Behind the rear opening of a cleaning robot lie its battery, plugs and main fuse, and this cover closes it. The opening is 147 mm high and 210 mm wide at top and bottom, and each side bulges 5.5 mm outward at 100 mm height. Measured from one lower corner, four M4 threaded spacers stand at 18 and 152 mm across and at 23 and 123 mm up, their ends in one upright plane, 2 to 6.5 mm inside the outer surfaces of the covers around, which lean. Staff take the cover off with a hand tool to change the battery. It meets splashes, road salt and kicks of 300 N anywhere, and 1,000 are needed a year.

The spacers' ends lie in one plane, so a flat plate is enough. Laser cutting makes it without a mould. I use 5052 aluminium for the salt, tumbled to take the edges off and powder coated.

The outline follows the opening, bulges included, with a 1 mm gap all round. At 4 mm thickness the plate stands at most 2 mm proud of the covers. Four 5 mm holes give the M4 screws some play, so the plate can be centred in its gap.

The worst kick lands on a far corner, 57 mm beyond the nearest pair of screws: 300 × 57 = 17,100 N mm. It spreads at about 45 degrees, so only some 57 mm of the plate's height carries it, less one hole. A 3 mm plate would have 52 × 9 / 6 = 78 mm³ there and see 219 MPa. 5052-H32 yields at about 193 MPa, so that plate could stay bent at the corner. I make it 4 mm thick: 52 × 16 / 6 = 139 mm³ and 123 MPa.

The model, in FreeCAD:

```python
"""Battery door. Behind it lie the battery, its plugs and the main fuse.

x runs across, y to the rear and z up. The opening's lower corner, from which the spacers
are measured, is at x = -148, z = 172; the spacers end at y = 144.
"""

import math
import FreeCAD as App
import Part
from FreeCAD import Vector

REAR = Vector(0, 1, 0)


def oblong(x0, x1, y0, y1, r):
    return [(x1, y0, r), (x1, y1, r), (x0, y1, r), (x0, y0, r)]


SHEET = 4  # at 3, a kick on a far corner could leave it bent
SLOT_Z = 272
DOOR_X, DOOR_Y, DOOR_TOP, DOOR_FLARE, DOOR_SCREWS = (-148, 62), 144, 319, 5.5, [(x, z) for x in (-130, 4) for z in (195, 295)]
CHASSIS_Z = 165
CHASSIS_T = 8
CHASSIS_TOP = CHASSIS_Z + CHASSIS_T


def inset(corners, by):
    """The outline moved inward; its corner radii follow."""
    moved = []
    for a, (x, y, r), b in zip(corners[-1:] + corners[:-1], corners, corners[1:] + corners[:1]):
        p = Vector(x - a[0], y - a[1], 0).normalize()
        q = Vector(b[0] - x, b[1] - y, 0).normalize()
        shift = Vector(-p.y - q.y, p.x + q.x, 0) * (by / (1 + p.dot(q)))
        moved.append((x + shift.x, y + shift.y, r - by))
    return moved


def outline(corners, y):
    """A face of straight sides and round corners, upright at y."""
    ends = []
    for a, (x, z, r), b in zip(corners[-1:] + corners[:-1], corners, corners[1:] + corners[:1]):
        at = Vector(x, y, z)
        p = Vector(x - a[0], 0, z - a[1]).normalize()
        q = Vector(b[0] - x, 0, b[1] - z).normalize()
        half = p.getAngle(q) / 2
        ends.append((
            at - p * (r * math.tan(half)),
            at + (q - p).normalize() * (r * (1 / math.cos(half) - 1)),
            at + q * (r * math.tan(half)),
        ))
    edges = []
    for here, there in zip(ends, ends[1:] + ends[:1]):
        edges.append(Part.Arc(*here).toShape())
        edges.append(Part.LineSegment(here[-1], there[0]).toShape())
    return Part.Face(Part.Wire(edges))


a, b, c, d = oblong(*DOOR_X, CHASSIS_TOP - 1, DOOR_TOP, 4)
corners = [a, (DOOR_X[1] + DOOR_FLARE, SLOT_Z, 20), b, c, (DOOR_X[0] - DOOR_FLARE, SLOT_Z, 20), d]
door = outline(inset(corners, 1), DOOR_Y).extrude(REAR * SHEET)
holes = [Part.makeCylinder(5 / 2, SHEET, Vector(x, DOOR_Y, z), REAR) for x, z in DOOR_SCREWS]
door = door.cut(holes)

result = door
Part.show(result)
```
